If the control of a sewing machine fails, its moving beam runs on until rubber buffers catch it. Each buffer needs a solid post to push against. There are four, one at each end of two rails.

- Base: a machined steel pad, 40 mm wide. Behind the buffer's mounting face 35 mm of it is free.
- Buffer: 40 mm in diameter, with an M8 stud 20 mm long, its axis level, 40 mm above the pad and over the pad's middle.
- Headroom: 100 mm above the pad.
- Load: up to 3 kN along the buffer's axis.
- The post must come off again for work on the rail.
- Oil mist and lint, indoors.
- Quantity: 600 a year.

A block sawn from 40 x 30 mm flat bar does this with two drilling operations. It is S235, blackened against rust, and as wide as the pad. Its 60 mm height backs the whole buffer, which spans 20 to 60 mm above the pad.

The push acts 40 mm up, so it tries to tip the block: 3 kN × 40 mm = 120 N m. Two M8 screws run down through the full height, 15 mm from the rear edge about which the block would tip. They share 120,000 / 15 = 8 kN, or 4 kN each, which M8 screws carry well within their tightening force.

The screws stand 22 mm apart, so that their 9 mm holes pass either side of the M8 thread for the buffer with 2.5 mm of steel between. That wall is thin, so the holes are drilled in a jig.

The part in build123d (millimetres):

```python
"""Y stop."""

import math
from functools import cache
from build123d import *

PAD_W = 40
Y_BUFFER = (40, 20, 8, 20)
Y_STOP_L, Y_STOP_H = 30, 60
RAIL_20 = (20, 17.5, 5, 44, 77.5, 30, 32, 36)          # HGR20 and HGH20CA: rail w, h, screw; block w, l, height, holes across and along
SADDLE_T = 20
CLEAR = {3: 3.4, 4: 4.5, 5: 5.5, 6: 6.6, 8: 9, 10: 11, 16: 17.5}       # clearance holes
CUT = Mode.SUBTRACT
AXES = {"X": Vector(1, 0, 0), "Y": Vector(0, 1, 0), "Z": Vector(0, 0, 1)}


def across(axis, level):
    return {"X": Plane.YZ.offset(level), "Y": Plane.XZ.offset(-level), "Z": Plane.XY.offset(level)}[axis]


def grid(us, vs):
    return [(u, v) for u in us for v in vs]


def both(offset, middle=0):
    return middle - offset, middle + offset


def rect(u0, u1, v0, v1, r=0):
    return [(u0, v0, r), (u1, v0, r), (u1, v1, r), (u0, v1, r)]


def outline(points):
    """A sketch through the points, with their corners rounded."""
    corners = []
    for i, point in enumerate(points):
        here, r = Vector(point[:2]), point[2] if len(point) > 2 else 0
        back, on = ((Vector(p[:2]) - here).normalized() for p in (points[i - 1], points[(i + 1) % len(points)]))
        half = math.acos(max(-1, min(1, back.dot(on)))) / 2
        reach = r / math.tan(half)
        corners.append((here + back * reach, r and here + (back + on).normalized() * (r / math.sin(half) - r), here + on * reach))
    with BuildSketch() as sketch:
        with BuildLine():
            for (start, middle, end), following in zip(corners, corners[1:] + corners[:1]):
                if (end - start).length > 1e-6:
                    ThreePointArc(start, middle, end)
                if (following[0] - end).length > 1e-6:
                    Line(end, following[0])
        make_face()
    return sketch.sketch


def prism(axis, points, start, end, mode=Mode.ADD):
    extrude(across(axis, start) * outline(points), amount=end - start, dir=AXES[axis], mode=mode)


def block(x0, x1, y0, y1, z0, z1, mode=Mode.ADD):
    prism("Z", rect(x0, x1, y0, y1), z0, z1, mode)


def rounds(axis, points, diameter, start, end, mode=Mode.ADD):
    with BuildSketch() as sketch:
        with Locations(*points):
            Circle(diameter / 2)
    extrude(across(axis, start) * sketch.sketch, amount=end - start, dir=AXES[axis], mode=mode)


def holes(axis, points, diameter, start, end):
    rounds(axis, points, diameter, start, end, CUT)


Y_STOP_HOLES, Y_BUFFER_AT = grid([-Y_STOP_L / 2], both(11)), (0, RAIL_20[5] + SADDLE_T / 2)


@cache
def make_y_stop():
    with BuildPart() as p:
        block(-Y_STOP_L, 0, *both(PAD_W / 2), 0, Y_STOP_H)
        holes("Z", Y_STOP_HOLES, CLEAR[8], 0, Y_STOP_H)
        holes("X", [Y_BUFFER_AT], Y_BUFFER[2], -Y_STOP_L, 0)
    return p.part


result = make_y_stop()
```
